Six small air units need a common base on a lifting frame. The datum is the left fixing bolt; x runs along a 40 mm square frame tube, y away from it.
- M6 bolts through the tube at (0, 0) and (256, 0). The plate lies on the tube, which reaches from y -20 to 20.
- Another bolt's nut sits at (-100, 0) and needs a socket of up to 17 mm over it.
- Each unit has two M4 threads in its underside, 24 mm apart. Pairs along y are centred at (-77, 90), (83, 90), (173, 90), (248, 90) and (-2, 162); one pair along x at (83, 162).
- Free room: x from -150 to 370, y up to 450.
- The units weigh 1.1 kg. A hand may lean on the far edge with 100 N.
- Damp hall, hoses and hands nearby. 15 a year.

The units lie on one side of the tube, so the plate is a shelf that sticks out 170 mm. Their own weight hardly bends it; a leaning hand does. At 400 mm wide and 3 mm thick, 100 N at the far edge gives 17,000 / 600 = 28 MPa and a dip of about 1 mm. At 2 mm the dip would be over 3 mm, which would work the hose joints.

The outline is 400 x 210 mm. It starts level with the tube's edge and ends 16 mm past the outermost screw. Two 6.6 mm holes take the fixing bolts, twelve of 4.5 mm take the units' screws from below, and an 18 mm hole lets a socket through to the other bolt.

Laser-cut 304 needs no paint in damp air. Corners have a 10 mm radius, and both faces' outlines are broken by 0.3 mm for hoses and hands.

The part in CadQuery (millimetres):

```python
"""Air plate. The origin is the middle of its underside, so the left fixing bolt is at (-78, -85).
AIR_PLATE_AT is that middle as counted from the frame's lifting hook, like the places of the tube and the units."""

import cadquery as cq

CLEAR = {4: 4.5, 6: 6.6}
EDGE_BREAK = 0.3  # on cut sheet edges that a hand or a cable meets
SPINE_Y = 60
LIFTING_R = 10
BACKING_X = 498
BACKING_MARK = 50
SOCKET_ROOM = 18
AIR_PLATE_L, AIR_PLATE_W, AIR_PLATE_T, AIR_PLATE_AT, AIR_PLATE_BOLTS = 400, 210, 3, (-370, 145), (-78, 178)
AIR_Y = 150
AIR_XS = (-525, -365, -275, -200)
AIR_SCREW_Y = 12
SET_DOWN_X, EJECTOR_Y = -450, 222
BOTH = (-1, 1)

BACKING_BOLT_X = BACKING_X + BACKING_MARK

x, y = AIR_PLATE_AT
upright_units = [(at, AIR_Y) for at in AIR_XS] + [(SET_DOWN_X, EJECTOR_Y)]
air_screws = [(ux - x, uy + s * AIR_SCREW_Y - y) for ux, uy in upright_units for s in BOTH]
# The ejector lies crosswise, with its screws side by side along x
air_screws += [(AIR_XS[1] + s * AIR_SCREW_Y - x, EJECTOR_Y - y) for s in BOTH]

result = (
    cq.Workplane("XY")
    .box(AIR_PLATE_L, AIR_PLATE_W, AIR_PLATE_T, centered=(True, True, False))
    .edges("|Z").fillet(LIFTING_R)
    .faces("|Z").edges().chamfer(EDGE_BREAK)
    .faces(">Z").workplane(origin=(0, 0, 0))
    .pushPoints([(at, SPINE_Y - y) for at in AIR_PLATE_BOLTS]).hole(CLEAR[6])
    .pushPoints([(-BACKING_BOLT_X - x, SPINE_Y - y)]).hole(SOCKET_ROOM)
    .pushPoints(air_screws).hole(CLEAR[4])
)
```
